A litter box drops its waste into a bag that hangs in a bin, and bags sometimes leak. We need a loose tray for the bin's floor that catches the liquid and lifts out through the top for washing. Measure from the middle of the bin's top opening, which is 188 mm front to rear and 276 mm wide. The floor lies 188 mm down, where the walls have closed in to 184 x 272 with corners of about 14 mm radius. A 45 degree chamfer runs along the front, so the flat floor reaches only from 74 mm before the middle to 92 mm behind it. Four bosses, 7.2 mm across and 7 mm high, stand on it at 45 mm before and 60 mm behind the middle, 100 mm to each side. The bag may weigh 8 kg. Make 60,000 a year.

The tray must stand level over four bosses, clear a chamfer, and survive urine and washing. I mould it in polypropylene with 2.8 mm walls. At the rim it is 170 x 266 mm, which passes the opening with 9 mm to spare at front and rear and 5 at the sides.

A foot ring lifts the dish 7.3 mm, so it clears the bosses by 0.3. Under a heavy bag the floor touches them near its ends, but they do not hold up its middle. As a 2.8 mm plate on the ring, 154 x 253 mm inside, it sags about 3 mm there under 8 kg (78 N, with a modulus of 1300 MPa), and more as polypropylene creeps. That does no harm: the stress is only about 3 MPa, and the bin's floor, 7.3 mm below, ends the sag. The ring is 158 mm long, less than the 166 mm of flat floor, so it can stand clear of the chamfer. The dish itself is wider and overhangs the slope.

It is 21 mm high in all and 11 mm deep inside, which holds about 0.45 litre. The sides lean by 4 degrees, so the tray leaves a plain two-part mould easily and wipes clean.

CAD program (CadQuery, mm):

```python
"""Bin tray. Lifts out through the bin's top opening.

The origin is the middle of the tray's underside, which stands 188 below the opening and 6 behind its middle. X runs rearward, Z up.
"""

import cadquery as cq

MID_WALL = 2.8
DRAFT = 0.7
MOUTH_HALF = 138
MOUTH_R = 16
BIN_BOSS_H = 7
BIN_TRAY_X = (566, 736)


def tub(length, width, r, z0, z1, draft=DRAFT):
    """A rounded box that has its sizes at z0 and narrows by its draft toward z1."""
    plane = cq.Plane(origin=(0, 0, z0), xDir=(1, 0, 0), normal=(0, 0, 1 if z1 > z0 else -1))
    profile = cq.Sketch().rect(length, width).vertices().fillet(r)
    return cq.Workplane(plane).placeSketch(profile).extrude(abs(z1 - z0), taper=draft)


length = BIN_TRAY_X[1] - BIN_TRAY_X[0]
width = 2 * MOUTH_HALF - 10
foot = BIN_BOSS_H + 0.3
height = 21
r = MOUTH_R - 2

dish = tub(length, width, r, height, foot, draft=4).cut(
    tub(length - 2 * MID_WALL, width - 2 * MID_WALL, r - MID_WALL, height, foot + MID_WALL, draft=4)
)
foot_ring = tub(length - 12, width - 9, r - 4, foot + 1, 0).cut(
    tub(length - 16, width - 12.6, r - 6, 0, foot + 1)
)

result = dish.union(foot_ring)
```
